In a robot's gripper, a nut on a lead screw pushes two cranks through short links, a pair of these plates on each side, with 1,500 N in all. Each plate joins two 4 mm steel pins, 9.5 mm apart: it holds the nut's pin, 9.2 mm off the screw's axis, and swings on the crank's, which moves between 8.0 and 8.6 mm off it. Across the pins there are 2.1 mm between the nut's ear and the crank, and the nut's body, 10 mm long, reaches 5.2 mm out from the axis beside the plate; the gripper is greased at assembly and works among dust and oil, and 480 plates are needed a year.

The plate is both link and bearing, and there is no room for a bush. Phosphor bronze runs on a steel pin by itself. I laser-cut it from 1.9 mm sheet, which leaves 0.2 mm of side play, then ream both holes in a jig and tumble it to take off the burrs.

One hole is 3.98 mm and grips the nut's pin. The other is 4.03 mm and turns on the crank's.

The eyes have a radius of 3.75 mm. Straight sides between them would cut about 0.4 mm into the nut's body, so the plate is waisted to 6 mm.

The two pairs share 1,500 N, so each plate carries 375 N, and hardly more at its greatest slant of 7°. Beside the running hole that is 375 / (3.47 × 1.9) = 57 MPa, and on the pin 375 / (4 × 1.9) = 49 MPa, at a slow swing of about 42°.

The part in FreeCAD (millimetres):

```python
"""Toggle plate. One lies on each face of the nut's ear, tight on its pin; the other eye runs on the cranks' drive pin."""

import math

import FreeCAD as App
import Part
from FreeCAD import Vector

PIN_PRESS = 0.02  # a pressed pin's hole is reamed this much under
PIN_PLAY = 0.03  # a pivot's is reamed this much over
CRANK_PIN = 4
TOGGLE = 9.5
TOGGLE_Z, TOGGLE_EYE, TOGGLE_WAIST = (2, 3.9), 3.75, (3, 4)  # the waist clears the nut: half its width, and its radius
CENTRE = [(0, 0)]


def polar(r, angle):
    return Vector(r * math.cos(math.radians(angle)), r * math.sin(math.radians(angle)), 0)


def size(span):
    return span[1] - span[0]


def tangent_outline(*circles):
    """The face inside a line drawn anticlockwise round circles (x, y, r); r is 0 at a corner and negative in a hollow."""
    runs = []
    for (x0, y0, r0), (x1, y1, r1) in zip(circles, circles[1:] + circles[:1]):
        way = math.degrees(math.atan2(y1 - y0, x1 - x0) + math.asin((r0 - r1) / math.hypot(x1 - x0, y1 - y0)))
        runs.append((way, Vector(x0, y0, 0) + polar(r0, way - 90), Vector(x1, y1, 0) + polar(r1, way - 90)))
    edges = []
    for (x, y, r), (way_in, _, b), (way_out, c, d) in zip(circles, runs[-1:] + runs, runs):
        if r:
            turn = (way_out - way_in) % math.copysign(360, r)  # anticlockwise round an eye, clockwise in a hollow
            middle = Vector(x, y, 0) + polar(r, way_in + turn / 2 - 90)
            edges.append(Part.Arc(b, middle, c).toShape())
        edges.append(Part.LineSegment(c, d).toShape())
    return Part.Face(Part.Wire(edges))


def drill(shape, points, d, span):
    for x, y in points:
        shape = shape.cut(Part.makeCylinder(d / 2, size(span), Vector(x, y, span[0])))
    return shape


def toggle_outline():
    half, r = TOGGLE_WAIST
    return tangent_outline((0, 0, TOGGLE_EYE), (TOGGLE / 2, -half - r, -r), (TOGGLE, 0, TOGGLE_EYE), (TOGGLE / 2, half + r, -r))


through = (0, size(TOGGLE_Z))
plate = toggle_outline().extrude(Vector(0, 0, through[1]))
plate = drill(plate, CENTRE, CRANK_PIN - PIN_PRESS, through)
plate = drill(plate, [(TOGGLE, 0)], CRANK_PIN + PIN_PLAY, through)

result = plate
Part.show(result)
```
